This frame carries the robot's turntable and rises 60 mm with it: 10.3 kN, up to 100 mm off centre. The robot also drives with its 1,000 kg load raised: the load's centre then lies up to 0.97 m above the link pins, and a stop brakes it at 1.1 m/s² along x. 3,000 a year.

Datum: turntable axis, bearing seat z = 0, x forward.

- Bearing: 316 mm bore, twelve M8 on 336.
- Lifting links: pairs 20.6 mm apart, 20 mm pins along y at (±160, ±132), z = -32.9.
- Guide columns: 20 mm, at x = ±135, reaching z = 22 when lowered. The frame then rests on their towers at z = -98.
- Turning gearbox, hung below: radius 252 at 64°, 50 mm spigot, four M5 on 70, the first at 37° from x (45°, turned -8°).
- Switch: M12 x 1, screwed into the frame, radius 250 at -30°; cable clip M4 34 mm to its right, z = -24.
- Pinion guard: M4 from both sides, 94 mm apart, 14 mm inboard of the gearbox axis, z = -6.
- Window: four M4 on 162, at 45°, on a face at z = 3.
- A fixed 62 mm camera looks up the middle.

Lugs, column sleeves and two arms at different heights would mean many welds. I cast them in one piece in A356 and mill the seats.

With the load 100 mm to one side, that side takes 10.3 x (0.5 + 100/264) = 9.05 kN, or 4.5 kN a lug. With the load off toward a corner, the nearest lug takes 10.3/4 x (1 + 71/160 + 71/132) = 5.1 kN, which is 13 MPa in a 20 x 20 mm bush. A stop adds 1,000 kg x 1.1 m/s² x 0.97 m / (4 x 0.16 m) = 1.7 kN, which makes 6.8 kN and 17 MPa, with the lift at rest. The lugs' centres lie only 39 mm outside the bearing's screw circle, so the load's way is short. The plate is 12 mm thick, and ribs 12 mm wide run below it between lugs and sleeves.

Each column sleeve holds two bushes, 39 mm from centre to centre, which guide the frame. The bore goes right through, as the columns stand above the seat when it is down. The sleeves' lower faces are the rest.

A 3 mm raised spigot centres the bearing and carries the window. The 140 mm opening clears the camera. Cast sides have 1.5° of draft, and the gate is milled off flat.

The part in FreeCAD (millimetres):

```python
"""Lift frame, lowered. Here z = 0 is the floor, 208 mm below the bearing seat."""

import math

import FreeCAD as App
import Part
from FreeCAD import Vector


def sin(angle):
    return math.sin(math.radians(angle))


def cos(angle):
    return math.cos(math.radians(angle))


def tan(angle):
    return math.tan(math.radians(angle))


def polar(r, angle, about=(0, 0)):
    return about[0] + r * cos(angle), about[1] + r * sin(angle)


def ring(r, count, start=0, about=(0, 0)):
    return [polar(r, start + 360 * k / count, about) for k in range(count)]


def four(x, y):
    return [(x, y), (-x, y), (-x, -y), (x, -y)]


PLATE_R = 393
REGISTER = 0.1
MODULE = 3
RING_TEETH, TURN_TEETH = 144, 24
RING_Z = 208
RING_BORE = 316
RING_INNER_PCD = 336
RING_SCREWS = 12
TURN_A = 64
HOME_A = -30
HOME_R = 250
TURN_AT, HOME_AT = polar(MODULE * (RING_TEETH + TURN_TEETH) / 2, TURN_A), polar(HOME_R, HOME_A)
TURN_SWING = -8  # turns the gearbox and its screws, which would else lie at 45 degrees
HOME_TIE, HOME_TIE_Z = (HOME_AT[0], HOME_AT[1] - 34), 184  # holds the home switch's lead under the frame
GUARD_R = 47
GUARD_SCREW = 14
GUARD_THREAD = 10
TURN_SPIGOT = 50
TURN_PCD = 70
STROKE = 60
ARM = 70
LINK_L = 46
THROW = STROKE / 2
REACH = math.sqrt(ARM**2 - THROW**2)
CRANK_Z, LINK_Y, LUG_X, AXLES = 96, 132, 160, (93, -227)
AXLE_Z = CRANK_Z + REACH
LINK_A = math.degrees(math.acos((LUG_X - AXLES[0] - REACH) / LINK_L))
LUG_Z = AXLE_Z - THROW + LINK_L * sin(LINK_A)
EYE_T = 20
EYE_R = 20
BUSH_D = 23
LEAD_IN = 0.5
FRAME_R, FRAME_T, FRAME_HOLE_R, FRAME_SPIGOT, BEAM_X, BEAM_Z, BEAM_W = 186, 12, 70, 3, 120, 182, 12
FRAME_Z, FRAME_GATE = RING_Z - FRAME_T, 1.5 - FRAME_R  # its gate is milled off flat
PANE_SCREW_R = 81
COLUMN_X, COLUMN_Z, COLUMN_BUSHES, COLUMN_BORE = 135, 110, (0, 39), 21  # lift guides; the lowered frame stands on their towers
CAST_DRAFT = 1.5
PITCH = {3: 0.5, 4: 0.7, 5: 0.8, 6: 1, 8: 1.25, 10: 1.5}
TAP_DRILL = {3: 2.5, 4: 3.3, 5: 4.2, 6: 5, 8: 6.8, 10: 8.5}
CLEAR = {3: 3.4, 4: 4.5, 5: 5.5, 6: 6.6, 8: 9, 10: 11}
COUNTERBORE = {5: (10, 5.5), 6: (11, 6.5), 8: (15, 9)}
UP = Vector(0, 0, 1)
DOWN = Vector(0, 0, -1)
SIDES = (1, -1)

COLUMNS = [(s * COLUMN_X, 0) for s in SIDES]
PANE_SCREWS = ring(PANE_SCREW_R, 4, 45)
TURN_SCREWS = ring(TURN_PCD / 2, 4, 45 + TURN_SWING, TURN_AT)


def bore(at, way, d, depth):
    """A hole from a point, along way."""
    return [Part.makeCylinder(d / 2, depth, at, way)]


def stepped(at, way, wide, first, narrow, depth):
    """A hole of two diameters."""
    return bore(at, way, wide, first) + bore(at, way, narrow, depth)


def tapped(at, way, d, depth):
    return stepped(at, way, d, depth, TAP_DRILL[d], depth + 3 * PITCH[d])


def counterbored(at, way, d, depth):
    return stepped(at, way, *COUNTERBORE[d], CLEAR[d], depth)


def lead_in(at, way, d):
    return [Part.makeCone(d / 2 + LEAD_IN, d / 2, LEAD_IN, at, way)]


def at_height(points, z):
    return [Vector(x, y, z) for x, y in points]


def boss(x, y, z, r, height, draft=CAST_DRAFT):
    """A drafted boss that hangs from the frame, its end face at z."""
    return Part.makeCone(r, r + height * tan(draft), height, Vector(x, y, z))


def rectangle(z, inset, x, y, length, width):
    a, b = length / 2 - inset, width / 2 - inset
    corners = [Vector(x + i, y + j, z) for i, j in four(a, b)]
    return Part.makePolygon(corners + corners[:1])


def rounded_rectangle(z, inset, length, width, r):
    centres = four(length / 2 - r, width / 2 - r)
    corners = [
        [Vector(*polar(r - inset, 90 * k + a, c), z) for a in (0, 45, 90)]
        for k, c in enumerate(centres)
    ]
    edges = []
    for k, corner in enumerate(corners):
        edges.append(Part.LineSegment(corners[k - 1][2], corner[0]).toShape())
        edges.append(Part.Arc(*corner).toShape())
    return Part.Wire(edges)


def slot(z, inset, start, end, width):
    """A slot outline between the centres of its two ends."""
    r = width / 2 - inset
    a = math.degrees(math.atan2(end[1] - start[1], end[0] - start[0]))
    p = [Vector(*polar(r, a + t, end), z) for t in (-90, 0, 90)]
    q = [Vector(*polar(r, a + t, start), z) for t in (90, 180, 270)]
    return Part.Wire([
        Part.Arc(*p).toShape(),
        Part.LineSegment(p[2], q[0]).toShape(),
        Part.Arc(*q).toShape(),
        Part.LineSegment(q[2], p[0]).toShape(),
    ])


def drafted(outline, top, bottom, *sizes):
    """A solid that has its full outline at the top and narrows downward."""
    inset = (top - bottom) * tan(CAST_DRAFT)
    return Part.makeLoft([outline(bottom, inset, *sizes), outline(top, 0, *sizes)], True, True)


def lug(x, y):
    left, low, right = [Vector(x + i, y - EYE_T / 2, LUG_Z + k) for i, k in (polar(EYE_R, 183), (0, -EYE_R), polar(EYE_R, -3))]
    top_right = Vector(x + EYE_R + 1.2, y - EYE_T / 2, FRAME_Z + 1)
    top_left = Vector(x - EYE_R - 1.2, y - EYE_T / 2, FRAME_Z + 1)
    outline = Part.Wire([
        Part.Arc(left, low, right).toShape(),
        Part.LineSegment(right, top_right).toShape(),
        Part.LineSegment(top_right, top_left).toShape(),
        Part.LineSegment(top_left, left).toShape(),
    ])
    return Part.Face(outline).extrude(Vector(0, EYE_T, 0))


def frame_casting():
    top = RING_Z + FRAME_SPIGOT
    plate = drafted(rounded_rectangle, top, FRAME_Z, 2 * (LUG_X + EYE_R + 4), 2 * LINK_Y + EYE_T + 12, 12)
    pieces = []
    for a, reach, width in ((TURN_A, math.hypot(*TURN_AT), 2 * GUARD_R), (HOME_A, HOME_R, 34)):
        pieces.append(drafted(slot, top, FRAME_Z, polar(reach - 90, a), polar(reach, a), width))
    pieces.append(drafted(slot, top, FRAME_Z, HOME_AT, HOME_TIE, 22))
    pieces.append(boss(*HOME_TIE, HOME_TIE_Z, 7, FRAME_Z + 1 - HOME_TIE_Z))
    # the disc's seam is turned to the gate, where it is milled off
    pieces.append(boss(0, 0, FRAME_Z, FRAME_R, top - FRAME_Z).rotated(Vector(0, 0, 0), UP, 180))
    for s in SIDES:
        pieces.append(drafted(rectangle, FRAME_Z + 1, BEAM_Z, s * BEAM_X, 0, BEAM_W, 2 * LINK_Y))
        pieces.append(drafted(rectangle, FRAME_Z + 1, BEAM_Z, 0, s * LINK_Y, 2 * LUG_X, BEAM_W))
    for x, y in COLUMNS:
        pieces.append(boss(x, y, COLUMN_Z, EYE_R, FRAME_Z + 1 - COLUMN_Z))
    for x, y in four(LUG_X, LINK_Y):
        pieces.append(lug(x, y))
    casting = plate.multiFuse(pieces).removeSplitter()
    return casting.cut(Part.makeCone(FRAME_HOLE_R + 0.5, FRAME_HOLE_R, top - FRAME_Z, Vector(0, 0, FRAME_Z)))


frame = frame_casting()
frame = frame.cut(Part.makeBox(20, 500, 200, Vector(FRAME_GATE - 20, -250, 50)))
seat = Part.makeCylinder(PLATE_R, FRAME_SPIGOT, Vector(0, 0, RING_Z))
seat = seat.cut(Part.makeCylinder(RING_BORE / 2 - REGISTER, FRAME_SPIGOT, Vector(0, 0, RING_Z)))
frame = frame.cut(seat)

holes = []
for p in at_height(ring(RING_INNER_PCD / 2, RING_SCREWS), RING_Z):
    holes += bore(p, DOWN, 8, FRAME_T)
for p in at_height(COLUMNS, COLUMN_Z):
    holes += stepped(p, UP, BUSH_D, COLUMN_BUSHES[1] + EYE_T, COLUMN_BORE, RING_Z + FRAME_SPIGOT - COLUMN_Z)
    holes += lead_in(p, UP, BUSH_D)
holes += bore(Vector(*TURN_AT, RING_Z), DOWN, TURN_SPIGOT, FRAME_T)
for p in at_height(TURN_SCREWS, RING_Z):
    holes += counterbored(p, DOWN, 5, FRAME_T)
holes += bore(Vector(*HOME_AT, RING_Z), DOWN, 12, FRAME_T)
for x, s in four(LUG_X, 1):
    p = Vector(x, s * (LINK_Y + EYE_T / 2), LUG_Z)
    holes += bore(p, Vector(0, -s, 0), BUSH_D, EYE_T)
    holes += lead_in(p, Vector(0, -s, 0), BUSH_D)
for s in SIDES:
    x, y = polar(s * GUARD_R, TURN_A + 90, polar(-GUARD_SCREW, TURN_A, TURN_AT))
    holes += tapped(Vector(x, y, FRAME_Z + FRAME_T / 2), Vector(*polar(-s, TURN_A + 90), 0), 4, GUARD_THREAD)
for p in at_height(PANE_SCREWS, RING_Z + FRAME_SPIGOT):
    holes += tapped(p, DOWN, 4, GUARD_THREAD)
holes += tapped(Vector(*HOME_TIE, HOME_TIE_Z), UP, 4, GUARD_THREAD)

for hole in holes:
    frame = frame.cut(hole)

result = frame.removeSplitter()
Part.show(result)
```
